A drawer must stop before it falls out, yet come out when its owner wants to clean behind it. A small part on the front face of the drawer's back does this. Heights are from its pivot.

- The pivot is a 3 mm countersunk wood screw. The drawer's back is 12 mm thick and can take 8 mm of it.
- The back's top edge is at 23 mm.
- A fixed rail crosses in front of the part as the drawer opens. The rail's lower edge is at 25 mm.
- A board closes the space above at 57 mm.
- Set one way, the part must meet the rail; turned by hand through 90°, it must pass below.
- The drawer arrives with a pull of up to 70 N.
- Four for each bookcase, 240 a year.

The part needs one dimension that reaches past 25 mm from the pivot and one that stays below it. A pine strip 70 × 20 × 8 mm, with its screw hole in the middle, does both. Upright it reaches 35 mm and laps the rail by 10 mm; level it reaches only 10 mm and passes 15 mm below. Its corners swing to 36 mm, well under the board above.

The drawer's back supports it up to 23 mm, so at most 12 mm stands free. With the grain along its length, a 70 N pull at the tip gives 70 × 12 / (20 × 8² / 6) = 3.9 N/mm², low for pine. A 3 × 16 screw passes through the 8 mm and leaves 8 mm in the back, and is set tight enough to hold the button where it is turned. Sawing and one countersunk hole make it.

CAD program (OpenSCAD, mm):

```openscad
// Turn button. Upright, it meets the top rail and keeps the drawer in; turned level, it lets the drawer out.

$fn = 96;

BUTTON_LONG = 70;
BUTTON_WIDE = 20;
BUTTON_THICK = 8;
CLEARANCE = [[3, 3.2], [4, 4.5]];

eps = 0.01;

// Countersunk at 90 degrees, with the top of the screw head at the origin.
module screw_hole(size, thick) {
    translate([0, 0, -thick - eps])
        cylinder(h = thick + 2 * eps, d = lookup(size, CLEARANCE));
    translate([0, 0, -size])
        cylinder(h = size + eps, r1 = 0, r2 = size + eps);
}

// Anything that is only cut to size, with the middle of its face at the origin.
module make_strip(long, wide, thick) {
    translate([-long / 2, -wide / 2, -thick])
        cube([long, wide, thick]);
}

module button() {
    difference() {
        make_strip(BUTTON_LONG, BUTTON_WIDE, BUTTON_THICK);
        screw_hole(3, BUTTON_THICK);
    }
}

button();
```
